On the driven end of a ball screw, a nut has to press a small thrust bearing against its housing, set the preload (about 220 N) and then stay put. Stall thrust on it is 1.27 kN.

Datum is the bearing washer's outer face. The washer turns with the screw, is 15.8 mm across with an 8 mm bore, and its balls run on a 12 mm circle. The screw's thread is M8 x 1. It is full from 0.25 to 5.25 mm beyond the datum, and its run-out starts 0.75 mm inside the washer. A coupling follows at 4.25 mm, with a recess 17 mm wide whose floor is at 6.25 mm. The fitter uses a spanner, and the thread must survive being locked and released for service. Dry indoor air with some dust. We need 1,500 a year.

The bearing wants a face square to the thread, so face and thread are cut in one chucking. The blank is sawn from 14 mm hexagon bar in 11SMnPb30, which cuts cleanly and gives the spanner its flats. Its corners measure 16.2 mm and turn free inside the 17 mm recess.

The nut is 5 mm thick and ends 1.25 mm short of the recess's floor. Its bearing face is 13.4 mm across, so it backs the washer beyond the 12 mm ball circle. A countersink 0.8 mm deep in that face clears the thread's run-out; without it the nut would jam there before the washer was tight.

About four threads remain. At stall their shear is near 1,270 / (π x 7 x 4) = 14 MPa.

An M3 cross hole in one flat takes a set screw with a brass tip, which locks the nut without marking the screw's thread. Tumbled and zinc plated against rust.

CAD program (build123d, mm):

```python
"""Locknut."""

import math
from build123d import *

LEAD_IN = 0.5  # bore's default chamfer; each hole below gives its own
JOURNAL_D = 8  # nominal diameter of the M8 x 1 thread
LOCKNUT_AF, LOCKNUT_T, LOCKNUT_FACE_D, LOCKNUT_MOUTH = 14, 5, 13.4, 0.2  # its face reaches past the thrust bearing's balls
LOCKNUT_RELIEF = 0.8  # the countersink in that face clears the thread's run-out
LOCKNUT_SCREW_TURN = -90
HIGH = (Align.CENTER, Align.CENTER, Align.MAX)


def facing(point, normal):
    """The place of a hole or screw on a face with that outward normal."""
    return Plane(origin=point, z_dir=normal).location


def bore(d, depth, lead_in=LEAD_IN):
    """A flat-bottomed hole with a chamfered mouth, at the current locations."""
    Cylinder(d / 2, depth, align=HIGH, mode=Mode.SUBTRACT)
    if lead_in:
        Cone(d / 2, d / 2 + lead_in, lead_in, align=HIGH, mode=Mode.SUBTRACT)


def radial(r, turn, z):
    """A place at radius r whose z points away from the axis."""
    return Rot(0, 0, turn) * facing((r, 0, z), (1, 0, 0))


corner = LOCKNUT_AF / math.sqrt(3)
bevel = (corner - LOCKNUT_FACE_D / 2) * math.tan(math.radians(30))
with BuildPart() as nut:
    with BuildSketch(Plane.XZ):
        Polygon((0, 0), (LOCKNUT_FACE_D / 2, 0), (corner, bevel), (corner, LOCKNUT_T - bevel), (LOCKNUT_FACE_D / 2, LOCKNUT_T), (0, LOCKNUT_T), align=None)
    revolve(axis=Axis.Z)
    with BuildSketch():
        RegularPolygon(LOCKNUT_AF / 2, 6, major_radius=False)
    extrude(amount=LOCKNUT_T, mode=Mode.INTERSECT)
    with Locations((0, 0, LOCKNUT_T)):  # M8 x 1
        bore(JOURNAL_D, LOCKNUT_T, LOCKNUT_MOUTH)
    with Locations(facing((0, 0, 0), (0, 0, -1))):
        bore(JOURNAL_D, LOCKNUT_T, LOCKNUT_RELIEF)
    with Locations(radial(LOCKNUT_AF / 2, LOCKNUT_SCREW_TURN, LOCKNUT_T / 2)):  # M3 set screw
        bore(3, LOCKNUT_AF / 2, 0)

result = nut.part
```
